Design a propeller blade for a beginner's drone of 200 g; 120,000 a year. It belongs to a two-blade rotor that turns clockwise, seen from above.

Datum: the blade's pivot, 6.5 mm from the rotor axis, at mid-height of the gap it sits in. The pivot is a post of about 3.0 mm in a gap 2.3 mm high. Inboard, the hub's wall stands 3.7 mm from the pivot. The blade must swing 90° each way and open by spinning.

The next rotor's axis is 150 mm away and has the same disc, so keep a few millimetres between them. The motor housing's roof lies 6.8 mm below the datum, out to 19 mm from the rotor axis.

Two blades lift 0.49 N at 5,300 rpm in hover and 0.78 N at 6,700. They will strike walls, furniture and fingers.

A blade that strikes furniture should bend and spring back, so it is moulded in polypropylene. That is also the lightest of the common moulding plastics, which keeps the pull on the post low. At 0.93 g and 33 mm from the axis it is about 15 N at 6,700 rpm. The root's section beside the hole, 2 x 1.9 x 2.2 mm, then sees 1.8 MPa.

The tip reaches 71 mm from the rotor axis, which leaves 8 mm between two discs. The chord is widest, about 19 mm, near the root and narrows to under 9 mm at the tip. Pitch falls from 16.5° to 10° on the way out, because the tip moves faster. The skin thins from 1.2 to 0.9 mm.

The root is 2.2 mm thick with a 3.2 mm hole, so it swings freely. Its end radius of 3.5 mm clears the hub, and a 0.4 mm flat there leaves room for the gate's stub.

CAD program (FreeCAD, mm):

```python
"""Clockwise blade."""

import math
import FreeCAD as App
import Part
from FreeCAD import Vector

POST_D = 3
BLADE_LENGTH, ROOT_R, ROOT_THICK = 68, 3.5, 2.2
GATE_FLAT = 0.4                             # on the root's end; keeps the gate's stub clear of the hub
LEADING_EDGE = [(7, 7.2), (11, 8.6), (17, 8.6)]
TRAILING_CORNER, TIP_HALF = (17.5, -11), 4.3
BLADE_ROWS = [(3.5, 9, -9, 0, 0, 0, ROOT_THICK), (10, 10, -11, -1.4, 11, 0.7, 1.6), (17.5, 10, -12.5, -3.1, 16.5, 1.6, 1.2), (29, 9, -11, -3.4, 15.5, 1.5, 1.1),
              (41, 8, -9, -3.7, 14, 1.2, 1), (53, 7, -7.5, -4.1, 12, 0.9, 0.95), (66, 6, -6, -4.5, 10, 0.75, 0.9)]


def blade_line(row, lift):
    """The three poles of a parabola across the blade: its top (1), its middle (0) or its underside (-1)."""
    x, lead, trail, z, pitch, camber, thick = row
    slope, middle = math.tan(math.radians(pitch)), (lead + trail) / 2
    edge = thick if not camber else max(0.7 * thick, 0.7)
    ends = [Vector(x, y, z + slope * (y - middle) + lift * edge / 2) for y in (trail, lead)]
    return [ends[0], Vector(x, middle, z + 2 * camber + lift * (thick - edge / 2)), ends[1]]


def parabola(poles):
    curve = Part.BezierCurve()
    curve.setPoles(poles)
    return curve.toShape()


def make_blade(hand):
    """About its pivot; hand 1 turns anticlockwise seen from above, and -1 is its mirror image."""
    def section(row):
        top, under = blade_line(row, 1), blade_line(row, -1)
        return Part.Wire([parabola(top), Part.makeLine(top[2], under[2]), parabola(under[::-1]), Part.makeLine(under[0], top[0])])

    tip = BLADE_LENGTH - ROOT_R
    root_arc = Part.Arc(Vector(0, -ROOT_R, 0), Vector(-ROOT_R, 0, 0), Vector(0, ROOT_R, 0)).toShape()
    root_side = Part.makeLine(Vector(0, ROOT_R, 0), Vector(ROOT_R, ROOT_R, 0))
    leading = Part.BSplineCurve()
    leading.interpolate(Points=[Vector(x, y, 0) for x, y in [(ROOT_R, ROOT_R)] + LEADING_EDGE],
                        InitialTangent=Vector(0.6, 1, 0), FinalTangent=Vector(1, -0.09, 0))
    outline = [LEADING_EDGE[-1], (tip - 1.2, TIP_HALF), (tip, -TIP_HALF), TRAILING_CORNER, (ROOT_R, -ROOT_R), (0, -ROOT_R)]
    rest = Part.makePolygon([Vector(x, y, 0) for x, y in outline])
    plan = Part.Face(Part.Wire([root_arc, root_side, leading.toShape()] + rest.Edges))
    plan.translate(Vector(0, 0, -10))
    prism = plan.extrude(Vector(0, 0, 20))
    corners = [e for e in prism.Edges if abs(e.CenterOfMass.z) < 1
               and (e.CenterOfMass.x > tip - 2 or e.CenterOfMass.y < TRAILING_CORNER[1] + 0.1)]
    prism = prism.makeFillet(1.5, corners)

    # solid, smooth, open, up to degree 8
    blade = Part.makeLoft([section(row) for row in BLADE_ROWS], True, False, False, 8)
    x, lead, trail = BLADE_ROWS[0][:3]
    root = Part.makeBox(x + ROOT_R + 1, lead - trail, ROOT_THICK, Vector(-ROOT_R - 1, trail, -ROOT_THICK / 2))
    blade = blade.fuse(root).common(prism)
    bore = Part.makeCylinder((POST_D + 0.2) / 2, 4, Vector(0, 0, -2))
    gate = Part.makeBox(GATE_FLAT + 1, 2 * ROOT_R, 4, Vector(-ROOT_R - 1, -ROOT_R, -2))
    blade = blade.cut(bore).cut(gate)
    if hand < 0:
        blade = blade.mirror(Vector(0, 0, 0), Vector(0, 1, 0))
    return blade


result = make_blade(-1)
Part.show(result)
```
